Drone motors of different makes bolt to a thin exchangeable plate in a plastic mount. From the rotor axis, the mount's recess is 1.5 mm deep and 47.6 mm wide, from 29.5 mm inboard to 32.3 mm outboard; it then narrows to 42.6 mm and opens through the mount's end at 35 mm. M3 inserts lie 25.5 mm inboard and 26.5 mm outboard, 18.75 mm to either side. Motors have M3 holes on 19 or 25 mm circles and a shaft end that needs room in the middle. Under the plate, the mount is cleared for screw heads along the two diagonals, 6 mm wide and for circles from 19 to 39 mm. The motor pulls up with 20 N. Users replace plates in the field, and 1,800 go into new drones each year.

Because it is a flat part that users swap, I rout it from 1.5 mm phenolic laminate, which lies flush in the recess.

The outline is 47 mm wide and 64.5 mm long, with about 0.3 mm of play at the sides. A tongue 42 mm wide fills the narrow opening at the outer end, so the edges guide the plate's holes roughly over the inserts; the screws, with only 0.2 mm of play all round, then locate it. The four fixing holes are 3.4 mm.

Round holes would tie the plate to one motor. Four diagonal slots, 3.2 mm wide, reach circles from 15 to 39 mm. The mount has room for the screws' heads only from 19 mm up, so both motor patterns fit, but a smaller one would not. An 8.5 mm centre hole leaves room for the shaft end.

The part in build123d (millimetres):

```python
"""Motor plate."""

from build123d import *

M3_CLEAR = 3.4
MOTOR_PLATE_X, MOTOR_PLATE_W, MOTOR_PLATE_T, MOTOR_PLATE_R = (-29, 32), 47, 1.5, 4
TONGUE_END, TONGUE_W, TONGUE_R = 35.5, 42, 1.6
MOTOR_PLATE_SCREWS = (52, 37.5)
MOTOR_PLATE_SHIFT = 0.5     # of the screw pattern, outward
MOTOR_SLOT_W, MOTOR_SLOT_R, MOTOR_EYE = 3.2, (7.5, 19.5), 8.5  # for M3 motor patterns of 19 and 25 mm


def corners(pattern, x=0):
    """The four corners of a rectangular pattern."""
    return [(x + i * pattern[0] / 2, j * pattern[1] / 2) for i, j in ((1, 1), (-1, 1), (-1, -1), (1, -1))]


PLATE_SCREWS = corners(MOTOR_PLATE_SCREWS, MOTOR_PLATE_SHIFT)


def slot_star(count, radii, width, start=0):
    """Radial slots whose ends are centred on two radii."""
    with BuildSketch() as star:
        with PolarLocations(sum(radii) / 2, count, start):
            SlotCenterToCenter(radii[1] - radii[0], width)
    return star.sketch


def motor_plate_outline(start=MOTOR_PLATE_X[0], play=0):
    """A tongue at the outer end lies in the narrow opening of the mount's recess."""
    with BuildSketch() as plan:
        with Locations((start, 0)):
            RectangleRounded(MOTOR_PLATE_X[1] + play - start, MOTOR_PLATE_W + 2 * play, MOTOR_PLATE_R + play, align=(Align.MIN, Align.CENTER))
        Rectangle(TONGUE_END + play, TONGUE_W + 2 * play, align=(Align.MIN, Align.CENTER))
        fillet([plan.vertices().sort_by_distance((MOTOR_PLATE_X[1], side * TONGUE_W / 2))[0] for side in (1, -1)], TONGUE_R - play)
    return plan.sketch


with BuildPart() as plate:
    with BuildSketch():
        add(motor_plate_outline())
        add(slot_star(4, MOTOR_SLOT_R, MOTOR_SLOT_W, 45), mode=Mode.SUBTRACT)
        Circle(MOTOR_EYE / 2, mode=Mode.SUBTRACT)
    extrude(amount=MOTOR_PLATE_T)
    with Locations(*PLATE_SCREWS):
        Hole(M3_CLEAR / 2)

result = plate.part
```
